- Four motor leads leave through the side wall of a cast end cap. This part guards them from the metal edge and, together with lashings inside the cap, keeps a tug from reaching the winding.
- Datum: the stator's end face for height, the wall's outside for depth.
- The notch in the wall is 6.95 mm high, 6.0 mm wide at its foot and 5.7 mm at its top, and open toward the stator, which closes it.
- The wall is about 1.05 mm thick there. Behind it is a recess 8.6 mm wide, and the winding's insulation starts 2.15 mm from the outside.
- Leads: 1.3 mm each, two by two at 1.32 mm pitch, centred 4.7 mm up.
- Inside the cap the leads are lashed with cord, in pairs, to two lugs on the winding's insulation, and varnished with the coils.
- The cap is lowered over the part once the leads are through it.
- Dry air, warm motor. 2,000 a year.

The leads must be held in the wall without a clamp or knot, so the part is a soft TPE moulding that grips by its own squeeze. The bundle measures 2.62 mm across; the square hole is about 2.4 mm.

In plan it is an H. Two flanges 8 mm wide and 0.8 mm thick lie either side of the wall, and a 5.6 mm neck fills the notch with up to 0.2 mm to spare on each side. The groove is 1.2 mm wide, a little over the wall's thickness, so the cap slides down over it without catching. A light pull on the leads brings a flange against the metal.

The squeeze alone won't stop a tug. At a modulus of about 4 MPa it presses with some 0.2 MPa on about 11 mm² of lead, and at a friction of 0.5 that holds about 1 N. Beyond that the leads slide through the hole, and the lashings inside must keep the pull from the winding.

Its height of 6.9 mm fills the notch to within 0.05 mm, so it can't ride up once the stator closes the open side. The outside drafts by 0.7 degrees from the foot, and a slide forms the hole.

The part in CadQuery (millimetres):

```python
"""Grommet."""

import math
import cadquery as cq

GROMMET_W, GROMMET_H, GROMMET_NECK, GROMMET_FLANGE, GROMMET_GROOVE = 8, 6.9, 5.6, 0.8, 1.2
GROMMET_HOLE = 2.35  # a tenth under the bundle: it grips the leads
LEAD_H = 4.7
PLASTIC_DRAFT = 0.7


def tan(degrees):
    return math.tan(math.radians(degrees))


def grommet_outline(inset):
    """An H, whose grooves take the cap's wall; x = 0 is the wall's outside."""
    wide, neck, inner = GROMMET_W / 2 - inset, GROMMET_NECK / 2 - inset, GROMMET_GROOVE + GROMMET_FLANGE
    side = [(-GROMMET_FLANGE + inset, -wide), (-inset, -wide), (-inset, -neck), (GROMMET_GROOVE + inset, -neck), (GROMMET_GROOVE + inset, -wide), (inner - inset, -wide)]
    return [*side, *[(x, -y) for x, y in reversed(side)]]


def grommet_hole():
    profile = cq.Sketch().rect(GROMMET_HOLE + 0.1, GROMMET_HOLE + 0.1).vertices().fillet(0.6)
    return (
        cq.Workplane("YZ", origin=(-2 * GROMMET_FLANGE, 0, LEAD_H))
        .placeSketch(profile)
        .extrude(GROMMET_GROOVE + 4 * GROMMET_FLANGE, taper=PLASTIC_DRAFT)
    )


grommet = (
    cq.Workplane("XY")
    .polyline(grommet_outline(0))
    .close()
    .workplane(offset=GROMMET_H)
    .polyline(grommet_outline(GROMMET_H * tan(PLASTIC_DRAFT)))
    .close()
    .loft(ruled=True)
    .cut(grommet_hole())
)

result = grommet
```
